Hold a warm charger board over the end of a battery pouch without heating it. Datum: a point on the robot's 6 mm floor, x forward, y left, z up, mm.

The board is 17.5 x 26.5 x 1. Its lower edge lies at y 0, z 10, from x 0 to 17.5, and it climbs toward +y at 20° so that a charging plug can reach its upper end. Its two fixing holes are 23.3 up the slope, 12.2 apart, for 2.2 x 6.5 screws. Solder joints stand 2 out of its underside, 9 to 14 up the slope. Four leads are soldered to the underside by its rear edge, 13 to 20 up the slope, and leave to the rear.

The pouch starts at x 5.4 and is 6.5 high; it may swell a little. The floor has holes for 2.2 x 13 screws from below at x 2.5, y 4 and 21. Keep between x −0.2 and 25.

The plug pushes down the slope with 35 N. One a year.

Only the strip behind the pouch is free to stand on, so the seat is a wall 5 mm thick with a shelf that reaches forward over the pouch. The shelf is 1.6 mm thick with its underside at z 8. That leaves 1.5 mm of air over the pouch and puts a barrier under the board.

The board rests on two ribs cut to the 20° slope, 4 mm long at the low end and 6 mm at the high end. The gap between them lets air through and clears the solder joints and the four leads, which leave through its open rear.

The plug's 35 N passes 11.6 mm from the wall's low corner. The screw 21 mm away therefore sees 35 x 11.6/21 = 19 N. The push also presses down with 12 N, 3.75 mm outside the wall, which adds up to 12 x 3.75/2.5 = 18 N. The screw bites 7 mm into a pilot 8 mm deep.

ABS stands the warmth better than softer printing plastics. Printed on the wall's rear, every layer lies on the one below and needs no supports.

CAD program (FreeCAD, mm):

```python
"""Module seat. z = 0 is the base plate and x = 0 the wall's rear. The shelf lies between the module and the cell, with air above and below it."""

import FreeCAD as App
import Part
from FreeCAD import Vector
from math import cos, radians, tan

SIDES = (-1, 1)  # rear, front
SHAFT_OFFSET = 8
TYRE_D = 38
PLY = 6
AXLE_Z = TYRE_D / 2
MOTOR_Z = AXLE_Z + SHAFT_OFFSET
BASE_Z = MOTOR_Z - PLY / 2
BASE_TOP = BASE_Z + PLY
SMALL_SCREW = (2.2, 6.5, 4.2, 1.8)  # diameter, length, head diameter, head height; fixes the board to the high rib
PLASTIC_PILOT = 1.8
SEAT_T = 5
SEAT_EDGE = 0.8
MODULE_W = 17.5
MODULE_SEAT = (-89, -16, 40)
MODULE_TILT = 20
MODULE_L = 26.5
MODULE_HOLES = [(side * 6.1, 23.3) for side in SIDES]
MODULE_SHELF_Z, MODULE_SHELF_T, MODULE_REST_L, MODULE_SEAT_SCREWS_Y = 8, 1.6, 4, (4, 21)  # its seat: a wall behind the cell and a shelf over it

board = App.Placement(Vector(MODULE_W / 2, 0, MODULE_SEAT[2] - BASE_TOP), App.Rotation(Vector(1, 0, 0), MODULE_TILT))
length = MODULE_L * cos(radians(MODULE_TILT)) + SEAT_T / 4


def board_z(y):
    """Height of the board's underside at y."""
    return board.Base.z + y * tan(radians(MODULE_TILT))


rib_y = length - SEAT_T - 1
shelf_top = MODULE_SHELF_Z + MODULE_SHELF_T
profile = [
    (0, MODULE_SHELF_Z),
    (length, MODULE_SHELF_Z),
    (length, board_z(length)),
    (rib_y, board_z(rib_y)),
    (rib_y, shelf_top),
    (MODULE_REST_L, shelf_top),
    (MODULE_REST_L, board_z(MODULE_REST_L)),
    (0, board_z(0)),
]
points = [Vector(0, y, z) for y, z in profile]
seat = Part.Face(Part.makePolygon(points + points[:1])).extrude(Vector(MODULE_W, 0, 0))

top_edge = max(seat.Edges, key=lambda e: e.CenterOfMass.z)
seat = seat.makeFillet(SEAT_EDGE, [top_edge])
seat = seat.fuse(Part.makeBox(SEAT_T, length, MODULE_SHELF_Z)).removeSplitter()

down = board.Rotation.multVec(Vector(0, 0, -1))
holes = [
    Part.makeCylinder(PLASTIC_PILOT / 2, SMALL_SCREW[1], board.multVec(Vector(x, y, 0)), down)
    for x, y in MODULE_HOLES
]
holes += [
    Part.makeCylinder(PLASTIC_PILOT / 2, MODULE_SHELF_Z, Vector(SEAT_T / 2, y, 0))
    for y in MODULE_SEAT_SCREWS_Y
]

result = seat.cut(holes)
Part.show(result)
```
